A building-block robot should have a face, and this piece plays one of its two headlamps; nothing lights up. It plugs into the front of the chassis, where a 9.8 mm square corner has a square socket 9.8 mm deep, 5 mm across flats with corners rounded to 5.89. The two sockets are 40 mm apart. The disc also reaches over two neighbours: 10 mm inboard of each socket a pin, 5.6 mm across at its tip, ends 0.05 mm proud of the chassis's front face, and a beam on top of the chassis lies flush with that face. Children press the lamp in and pull it out by hand, and it should survive being knocked against a table leg. Yearly quantity: 40,000.

As pure trim, it should cost one shot of plastic and no fastener. ABS gives a clean visible face and enough toughness for knocks.

The disc is 19.6 mm across, just under two grid cells, and 1.6 mm thick. A ring of 16.4 mm outside and 13.4 inside stands up to 5 mm and makes the dished look of a lamp with little material; its edges are rounded by 0.4 mm.

Behind it is a square stub 9.6 mm long, so the disc meets the chassis before the stub meets the socket's floor. The stub is 4.95 mm across flats, and a rib on two of them makes it 0.1 mm tight, which holds by friction and lets a child pull it out. Flutes in the other two flats keep the stub from sinking. The disc's back falls away by 0.1 mm toward its rim, so that it bears in the middle and doesn't rock. As drawn that isn't sure: at the near edge of the pin, 7.2 mm from the lamp's axis, it has fallen by 0.055 mm, which clears the pin's end by only 0.005 mm. The pin has play and can slide out 0.15 mm more, to 0.2 mm proud; then the disc rests on it and rocks. The back must fall away by 0.5 mm at the rim instead of 0.1: that gives 0.276 mm at the pin, and leaves the disc's outer edge 0.7 mm thick below its chamfer.

The part in FreeCAD (millimetres):

```python
"""Lamp disc. A dished disc on a square stub, which points to -z."""

import FreeCAD as App
import Part
from FreeCAD import Vector

BEAM = 9.8
CBORE_D = 7.2
AXLE_FLATS = 5
AXLE_D = 5.9
AXLE_PLAY = 0.05  # comes off a shank's flats, so that only its corners and ribs grip
GRIP_RIB_D, AXLE_GRIP = 0.6, 0.1  # two ribs along each square shank, and their interference in its hole
FLUTE_W, FLUTE_DEEP = 1.6, 1.3
LEAD_IN = 0.4
LAMP_D, LAMP_RIM_D, LAMP_DISH_D, LAMP_T, LAMP_H = 19.6, 16.4, 13.4, 1.6, 5


def turned(*profile):
    """A solid of revolution about z through the points (r, z)."""
    points = [Vector(r, 0, z) for r, z in profile]
    face = Part.Face(Part.makePolygon(points + points[:1]))
    return face.revolve(Vector(0, 0, 0), Vector(0, 0, 1), 360)


def square_shank(start, end):
    """Axle stock along z, with a lead-in at each end and a rib on each x flat."""
    r, flats, rib = AXLE_D / 2, AXLE_FLATS - AXLE_PLAY, (AXLE_FLATS + AXLE_GRIP - GRIP_RIB_D) / 2
    length = end - start
    shank = turned((0, start), (r - 2 * LEAD_IN, start), (r, start + 2 * LEAD_IN), (r, end - 2 * LEAD_IN), (r - 2 * LEAD_IN, end), (0, end))

    stock = Part.makeBox(flats, flats, length, Vector(-flats / 2, -flats / 2, start))
    ribs = [Part.makeCylinder(GRIP_RIB_D / 2, length, Vector(x, 0, start)) for x in (-rib, rib)]
    shank = shank.common(stock.multiFuse(ribs).removeSplitter())

    # round-bottomed flutes, open to the y flats
    w = FLUTE_W / 2
    y = flats / 2 - FLUTE_DEEP + w
    bottom = Part.Arc(Vector(-w, y, start), Vector(0, y - w, start), Vector(w, y, start)).toShape()
    sides = Part.makePolygon([Vector(w, y, start), Vector(w, flats, start), Vector(-w, flats, start), Vector(-w, y, start)])
    flute = Part.Face(Part.Wire([bottom] + sides.Edges)).extrude(Vector(0, 0, length))
    shank = shank.cut(flute)
    shank = shank.cut(flute.rotated(Vector(0, 0, 0), Vector(0, 0, 1), 180))
    return shank.removeSplitter()


lamp = square_shank(0.2 - BEAM, LAMP_T)
lamp = lamp.fuse(
    turned((0, 0), (CBORE_D / 2 + 0.4, 0), (LAMP_D / 2, 0.1), (LAMP_D / 2, LAMP_T - 0.4), (LAMP_D / 2 - 0.4, LAMP_T), (LAMP_RIM_D / 2 + 0.1, LAMP_T), (LAMP_RIM_D / 2, LAMP_H),
           (LAMP_DISH_D / 2, LAMP_H), (LAMP_DISH_D / 2 - 0.1, LAMP_T), (0, LAMP_T))
).removeSplitter()
lamp = lamp.makeFillet(0.4, [e for e in lamp.Edges if e.CenterOfMass.z > LAMP_H - 0.01])

result = lamp
Part.show(result)
```
